The lowest point of a steam chamber needs a solid seat for its fittings, 600 a year, in purified water at 134 °C and with 0.63 MPa at test. It closes a 100 mm hole in a 2 mm thick dished bottom, and from the centre of its wet upper face (x right, y rearward) it takes a heater's two M14 glands at x = ±20 mm, sealed by 22 mm washers on the wet side and held by 21 mm nuts below, a G1/4 drain union with 10 mm of thread at (0, -26) and an M10 x 1 capillary gland at (12.75, 28). An M4 earth screw enters from below at (-16, 28) and must not open a path for water.

The 2 mm dish is too thin for threads and not flat enough for seals, so the fittings share one thick disc. It is turned from 316L, then drilled and tapped.

The middle is 14 mm thick and 84 mm across. That gives the drain union its full 10 mm of thread. It also leaves 4.5 mm of solid metal over the earth screw's hole, which stops 9.5 mm up from below. Pressure matters little: 1.24 x 0.63 x (42 / 14)² = 7 MPa at test for the plain disc.

At the edge the disc thins to a lip 4 mm thick and 100 mm across. A 14 mm edge would draw the heat out of the weld while the 2 mm dish burned through.

The upper face is flat, so the heater's washers seal on it, and the drain opens in the chamber's lowest surface. The heater's holes are 14.5 mm, plain, because nuts hold the glands. At least 16 mm of metal stays between neighbouring ports.

CAD program (build123d, mm):

```python
"""Bottom boss."""

from build123d import *

BOSS_R = 50
BOSS_T = 14
HEATER_X, DRAIN_PORT, BULB_PORT, EARTH_PORT = 20, (0, -26), (12.75, 28), (-16, 28)
G14 = (13.157, 1.337)
Z = Vector(0, 0, 1)


def at(point, z_dir=Z, x_dir=None):
    return Plane(origin=Vector(point), x_dir=x_dir, z_dir=z_dir).location


def turned(profile):
    """An outline of (radius, z), revolved."""
    with BuildPart() as part:
        with BuildSketch(Plane.XZ):
            Polygon(*profile, align=None)
        revolve(axis=Axis.Z)
    return part.part


def holes(places, d, depth=None, way=Z):
    """Drills the piece in hand from points on a face that looks along way."""
    with Locations(*[at(p, way) for p in places]):
        Cylinder(d / 2, 2 * (depth or 4), mode=Mode.SUBTRACT)


BOTTOM_BOSS = [(0, -BOSS_T), (BOSS_R - 9, -BOSS_T), (BOSS_R - 8, 1 - BOSS_T), (BOSS_R - 8, -4), (BOSS_R, -4), (BOSS_R, 0), (0, 0)]

with BuildPart() as boss:
    add(turned(BOTTOM_BOSS))
    holes([(-HEATER_X, 0), (HEATER_X, 0)], 14.5, BOSS_T)
    holes([DRAIN_PORT], G14[0], BOSS_T)
    holes([BULB_PORT], 10, BOSS_T)
    holes([(*EARTH_PORT, -BOSS_T)], 4, 7)
    holes([(*EARTH_PORT, -BOSS_T)], 3.3, 9.5)

result = boss.part
```
